A child sets forward, stop or reverse on a toy motor hub by moving this part 2 mm each way along x, by finger or by a two-stud brick plugged onto it at 8 mm pitch. It is held by the 1.5 mm square knob of a slide switch, which ends at z = 19.3 above a steel frame 3.6 mm wide at z = 17.3, z being measured outward from the hub's centre. The panel round it spans z = 18.4 to 20 and has a slot 19.7 × 7.8 mm; the part enters it from behind through a 15.7 mm long opening. Expect 30 N inward, 15 N outward and 30 N along x, and 20,000 pieces a year.

The knob alone should not carry brick loads, so each direction gets its own stop.

Pressed inward, a 3.6 mm square boss meets the switch's frame after 0.1 mm, at about 5 MPa. Pulled outward, two rails, 8 mm long and 9.8 mm across, overlap the panel's back by 1 mm on each side.  Along x, the cap has 0.15 mm left to the slot's end when the switch reaches its own stop, so the slot takes over if the knob gives.

The cap is 15.4 × 7.4 mm, which passes the opening, and stands 0.5 mm proud for a finger. It carries two 4.88 mm studs.

ABS is injection moulded with 1 mm walls. The square socket has four crush ribs, each flattened 0.1 mm by the knob, so the press fit doesn't depend on a close moulding tolerance.

The part in FreeCAD (millimetres):

```python
"""Slider."""

import FreeCAD as App
import Part
from FreeCAD import Vector

PITCH = 8
STUD_D, STUD_H, STUD_EDGE = 4.88, 1.7, 0.2  # the 4.8 stud, with 0.04 a side for a brick to clutch
FIT = 0.1
LOOSE = 0.2
CRUSH_R, CRUSH = 0.3, 0.1  # crush ribs in a pressed-on bore: radius, and how far the knob flattens each
LEAD_IN = 0.3
STUD_CORE_D = 2.4  # cored from behind against sink marks
SLIDER_L = 15.4
SLIDER_W = 7.4
SLIDER_TOP = 20.5
SLIDER_EDGE = 0.25
SLIDER_BOTTOM, SLIDER_WALL, RAIL_L, RAIL_SPAN, KNOB_BOSS, KNOB_RELIEF = 18.15, 1, 8, 9.8, 3.6, 0.25
BOARD_T = 1
BOARD_BACK = 12.8
BOARD_TOP = BOARD_BACK + BOARD_T
SWITCH_H = 3.5
KNOB = 1.5
KNOB_H = 2


def rim(part, z):
    """The edges of a part that lie at height z."""
    return [e for e in part.Edges if abs(e.BoundBox.ZMin - z) + abs(e.BoundBox.ZMax - z) < 1e-3]


def block(length, width, height, z):
    """A box centred on the Z axis that stands at height z."""
    return Part.makeBox(length, width, height, Vector(-length / 2, -width / 2, z))


def slot(length, width, height, z):
    """A round-ended block centred on the Z axis that stands at height z."""
    x, r = (length - width) / 2, width / 2
    outline = Part.Wire([
        Part.LineSegment(Vector(-x, -r, z), Vector(x, -r, z)).toShape(),
        Part.Arc(Vector(x, -r, z), Vector(x + r, 0, z), Vector(x, r, z)).toShape(),
        Part.LineSegment(Vector(x, r, z), Vector(-x, r, z)).toShape(),
        Part.Arc(Vector(-x, r, z), Vector(-x - r, 0, z), Vector(-x, -r, z)).toShape(),
    ])
    return Part.Face(outline).extrude(Vector(0, 0, height))


def square(side, z):
    """A square wire centred on the Z axis at height z."""
    h = side / 2
    return Part.makePolygon([Vector(-h, -h, z), Vector(h, -h, z), Vector(h, h, z), Vector(-h, h, z), Vector(-h, -h, z)])


roof, foot = BOARD_TOP + SWITCH_H + KNOB_H, BOARD_TOP + SWITCH_H + FIT
slider = slot(SLIDER_L, SLIDER_W, SLIDER_TOP - SLIDER_BOTTOM, SLIDER_BOTTOM)
slider = slider.makeFillet(SLIDER_EDGE, rim(slider, SLIDER_TOP))
for x in (-PITCH / 2, PITCH / 2):
    stud = Part.makeCylinder(STUD_D / 2, STUD_H, Vector(x, 0, SLIDER_TOP))
    stud = stud.makeFillet(STUD_EDGE, rim(stud, SLIDER_TOP + STUD_H))
    slider = slider.fuse(stud)

# Two rails run behind the panel and keep the cap in
rails = block(RAIL_L, RAIL_SPAN, SLIDER_WALL, SLIDER_BOTTOM - SLIDER_WALL)
rails = rails.cut(block(RAIL_L, SLIDER_W - 2 * SLIDER_WALL, SLIDER_WALL, SLIDER_BOTTOM - SLIDER_WALL))
slider = slider.fuse(rails).removeSplitter()

# Hollow, with a boss that bears on the switch's frame when a brick is pressed on
slider = slider.cut(slot(SLIDER_L - 2 * SLIDER_WALL, SLIDER_W - 2 * SLIDER_WALL, roof - SLIDER_BOTTOM, SLIDER_BOTTOM))
for x in (-PITCH / 2, PITCH / 2):
    slider = slider.cut(Part.makeCylinder(STUD_CORE_D / 2, STUD_H, Vector(x, 0, roof)))
slider = slider.fuse(block(KNOB_BOSS, KNOB_BOSS, roof - foot, foot)).removeSplitter()

# Square socket with four crush ribs, pressed on the knob
depth = roof + KNOB_RELIEF - foot
socket = block(KNOB + 2 * FIT, KNOB + 2 * FIT, depth, foot)
r = KNOB / 2 - CRUSH + CRUSH_R
for x, y in ((r, 0), (0, r), (-r, 0), (0, -r)):
    socket = socket.cut(Part.makeCylinder(CRUSH_R, depth, Vector(x, y, foot)))
slider = slider.cut(socket)
mouth = KNOB + 2 * LOOSE
lead_in = Part.makeLoft([square(mouth, foot), square(mouth - 4 * LEAD_IN, foot + 2 * LEAD_IN)], True, True)
slider = slider.cut(lead_in)

result = slider.removeSplitter()
Part.show(result)
```
